- Seals one cylinder's end in a small air actuator, and keeps two air lines apart there.
- Positions are (across, up) from the block's centreline and underside.
- Cylinder mouth: 8.4 across at (6.3, 9.2). A 1.5 wide notch joins it to a small air drilling at (11.35, 5).
- Gallery: 2.7 across at (8.6, 3.1). It belongs to the other air line, and a 2.6 nozzle passes into it.
- A plate closes the end, 0.8 above the sealing floor. A pad on it, 0.7 high, stands in the gasket's opening round the mouth, notch and drilling, in the half beyond 6.3 across. It is 0.2 clear of the gasket and backs it against pressure from the gallery.
- Pressure: up to 0.7 MPa in either line while the other is open to exhaust.
- The second cylinder's end is the mirror image. Two per unit, 6,000 a year.

Two lines at different pressures lie side by side, so the gasket needs two closed openings: one round the mouth with its notch and drilling, and one round the gallery. I join them in one piece. The web between them is 6.52 - 4.2 - 1.4 = 0.92 wide, and loose rings would have to share that space.

Elsewhere the cord is 0.8 wide. It is 1.0 thick for 0.8 of room, a squeeze of a fifth. Rubber doesn't compress, so the edges are rounded by 0.35 to give it somewhere to go.

Nitrile suits the air supply, and compression moulding gives the rounded cord on both faces, which cutting from sheet would not. The kinks where circles and notch meet are blended, so the cord has no sharp corner to tear at. Both faces are alike: turned over, the same gasket fits the mirrored end, and one mould serves both.

The model, in OpenSCAD:

```openscad
// End gasket, for the block's far end (end = -1). Values and branches for end = 1 belong to the opposite end's gasket.

$fn = 96;
eps = 0.01;

BORE_Y = 6.3;
BORE_Z = 9.2;
BORE_MOUTH_D = 8.4;
GALLERY_D = 2.7;
GALLERY_Y = 8.6;
GALLERY_Z = 3.1;
FEED_Y = 11.35;  // the small air drilling beside the cylinder's mouth
FEED_Z = 5;
NOTCH_W = 1.5;  // from the feed into its bore's mouth
SEAL_T = 1;
GASKET_CORD = 0.8;
GASKET_BLEND = 1;
GASKET_EYE_D = GALLERY_D + 0.1;  // round the gallery at the far end
SEAL_CROWN = 0.35;  // the cords are rounded, which leaves them room to bulge
CROWN_STEPS = 12;

bore = [BORE_Y, BORE_Z];
feed = [FEED_Y, FEED_Z];
gallery = [GALLERY_Y, GALLERY_Z];

function heading(a, b) = atan2(b.y - a.y, b.x - a.x);
function polar(c, r, angle) = c + r * [cos(angle), sin(angle)];
function wrap(angle) = (angle % 360 + 360) % 360;

// The point ra from a and rb from b, to the right of the way from a to b.
function meet(a, ra, b, rb) =
    let (d = norm(b - a))
    polar(a, ra, heading(a, b) - acos((ra * ra + d * d - rb * rb) / (2 * ra * d)));

notch_angle = heading(bore, feed);

// Outlines run counterclockwise as arcs: [centre, radius, first normal, last normal].
// Hollow arcs have a negative radius; an arc without sweep starts a straight side.
function sweep(arc) = arc[1] > 0 ? wrap(arc[3] - arc[2]) : -wrap(arc[2] - arc[3]);

function outline_points(arcs, grow) = [
    for (arc = arcs)
        let (turn = sweep(arc), steps = max(1, ceil(abs(turn) * $fn / 360)))
        for (i = [0 : steps - 1])
            polar(arc[0], arc[1] + grow, arc[2] + turn * i / steps)
];

// A bore's mouth with its notch and feed.
function gasket_window() =
    let (
        mouth = BORE_MOUTH_D / 2,
        notch = NOTCH_W / 2,
        b = GASKET_BLEND,
        spread = asin((notch + b) / (mouth + b)),
        right = polar(bore, mouth + b, notch_angle - spread),
        left = polar(bore, mouth + b, notch_angle + spread)
    ) [
        [bore, mouth, notch_angle + spread, notch_angle - spread],
        [right, -b, notch_angle - spread, notch_angle - 90],
        [right, -b, notch_angle - 90, notch_angle - 90],
        [feed, notch, notch_angle - 90, notch_angle + 90],
        [feed, notch, notch_angle + 90, notch_angle + 90],
        [left, -b, notch_angle + 90, notch_angle + spread]
    ];

// A cord round the keyhole, and a second one round the gallery.
function gasket_outline() =
    let (
        mouth = BORE_MOUTH_D / 2 + GASKET_CORD,
        notch = NOTCH_W / 2 + GASKET_CORD,
        eye = GASKET_EYE_D / 2 + GASKET_CORD,
        b = GASKET_BLEND,
        spread = asin((notch + b) / (mouth + b)),
        p = meet(bore, mouth + b, gallery, eye + b),
        q = meet(gallery, eye + b, feed, notch + b),
        r = polar(bore, mouth + b, notch_angle + spread)
    ) [
        [bore, mouth, notch_angle + spread, heading(bore, p)],
        [p, -b, heading(bore, p), heading(gallery, p)],
        [gallery, eye, heading(gallery, p), heading(gallery, q)],
        [q, -b, heading(gallery, q), heading(feed, q)],
        [feed, notch, heading(feed, q), notch_angle + 90],
        [feed, notch, notch_angle + 90, notch_angle + 90],
        [r, -b, notch_angle + 90, notch_angle + spread]
    ];

// [growth, height] up the rounded side of a cord
crown = [
    for (s = [-1, 1], i = [0 : CROWN_STEPS])
        let (a = 90 * i / CROWN_STEPS - (s < 0 ? 90 : 0))
        [SEAL_CROWN * (cos(a) - 1), s * (SEAL_T / 2 - SEAL_CROWN) + SEAL_CROWN * sin(a)]
];

// The same side seen from an opening, carried past both faces
flare = concat(
    [[SEAL_CROWN, -SEAL_T / 2 - eps]],
    [for (p = crown) [-p.x, p.y]],
    [[SEAL_CROWN, SEAL_T / 2 + eps]]
);

// A solid whose outline grows and shrinks with height.
module contoured(arcs, levels) {
    n = len(outline_points(arcs, 0));
    top = len(levels) - 1;
    points = [
        for (level = levels)
            for (p = outline_points(arcs, level[0]))
                [p.x, p.y, level[1]]
    ];
    sides = [
        for (k = [0 : top - 1], i = [0 : n - 1])
            let (
                j = (i + 1) % n,
                a = k * n + i,
                b = k * n + j,
                c = b + n,
                d = a + n
            )
            each [[a, d, c], [a, c, b]]
    ];
    polyhedron(
        points = points,
        faces = concat(
            [[for (i = [0 : n - 1]) i]],
            sides,
            [[for (i = [n - 1 : -1 : 0]) top * n + i]]
        ),
        convexity = 6
    );
}

module gallery_eye() {
    translate([GALLERY_Y, GALLERY_Z, 0])
        rotate_extrude()
            polygon(concat(
                [[0, -SEAL_T / 2 - eps]],
                [for (p = flare) [GASKET_EYE_D / 2 + p.x, p.y]],
                [[0, SEAL_T / 2 + eps]]
            ));
}

difference() {
    contoured(gasket_outline(), crown);
    contoured(gasket_window(), flare);
    gallery_eye();
}
```
